A stone polisher's carriage rides along a hollow bridge beam 4,540 mm long, and this is one of the beam's two upright walls. Top and bottom plates, 434 mm wide and 8 mm thick, fit between the pair, and at each end a tongue from the bridge's truck is bolted against the inside with two M20 bolts, 40 mm from the end and 152 and 248 mm above the lower edge. The carriage weighs 8.5 kN, the supports are 4,800 mm apart, the middle may sag by 0.5 mm at most under that weight, there is room for 400 mm of height, and the yearly need is 120.

Sag decides the height. With webs of 372 x 8 mm, the box has I = 2 x 8 x 372³/12 + 2 x 434 x 8 x 182² = 2.99 x 10⁸ mm⁴. The carriage then bends it by 8,490 x 4,800³ / (48 x 210,000 x 2.99 x 10⁸) = 0.31 mm. At 300 mm high the same sum gives 0.51 mm, over the limit.

The web is one S235 plate, 4,540 mm long, laser-cut and painted after welding. Mild steel is enough, because stiffness doesn't rise with strength.

Four 22 mm holes take the M20 bolts, with 2 mm of clearance for lining up the truck. They are cut with the outline, so they need no second set-up. The plate is symmetrical end to end, and the same piece serves both sides of the beam.

The part in CadQuery (millimetres):

```python
"""Beam web, lying flat: x runs along the beam from the middle of its length, y up from the web's lower edge. BEAM_Z and TONGUE_BOLT_ZS are heights above the floor."""

import cadquery as cq

BOTH = (-1, 1)
CLEAR = {3: 3.4, 4: 4.5, 5: 5.5, 6: 6.6, 8: 9, 10: 11, 12: 13.5, 16: 17.5, 20: 22}
BEAM_L = 4540
BEAM_Z = 1250
BEAM_H = 372
BEAM_T = 8
TONGUE_X = 2230
TONGUE_BOLT_ZS = (1402, 1498)


def make_beam_web():
    return (
        cq.Workplane("XY")
        .box(BEAM_L, BEAM_H, BEAM_T, centered=(True, False, False))
        .faces(">Z")
        .workplane(origin=(0, 0, 0))
        .pushPoints([(s * TONGUE_X, z - BEAM_Z) for s in BOTH for z in TONGUE_BOLT_ZS])
        .hole(CLEAR[20])
    )


result = make_beam_web()
```
